The flat flanks of our aircraft tug brush against hangar doors and stands. Each flank needs a red rub and warning band low on its painted 5 mm steel skin, one on the left and one on the right, so 40 a year. It sees rain, sun and de-icing fluid.

Measure along the flank from its front corner, and up from the ground. A screwed-on corner buffer ends at 195 mm. The flank ends in a bend at 1,327 mm, where another band begins 1 mm further on. The skin's lower edge is at 90 mm. On the left, the lowest screw head of the charging inlet comes down to 197 mm. The band may stand at most 10 mm off the skin, so that it doesn't catch on doors.

EPDM stands weather and de-icing fluid, and red sheet needs no paint that would rub off. Forty pieces a year don't pay for an extrusion die, so the band is cut by laser from 5 mm sheet and glued on. No screw heads then stand out to catch a door.

It runs from 205 to 1,326 mm. That leaves 10 mm behind the buffer and stops 1 mm short of the bend, since a strip glued across the bend would tend to peel.

It is 64 mm high, from 126 to 190 mm above the ground, so it passes 7 mm under the inlet's lowest screw head. The corners have a 2 mm radius. As a plain rectangle it fits either flank, and the shop keeps one part.

The model, in CadQuery:

```python
"""Side strip."""

import math
import cadquery as cq

CORNER_CREASE = cq.Vector(1066, 104, 226)
SIDE_X = 1300
KINK_Y = 1410
STRIP_T, STRIP_Z, STRIP_START = 5, (126, 190), 205

strip_end = math.hypot(SIDE_X - CORNER_CREASE.x, KINK_Y - CORNER_CREASE.y) - 1

result = (
    cq.Workplane("XY", origin=(STRIP_START, STRIP_Z[0], 0))
    .box(strip_end - STRIP_START, STRIP_Z[1] - STRIP_Z[0], STRIP_T, centered=False)
    .edges("|Z")
    .fillet(2)
)
```
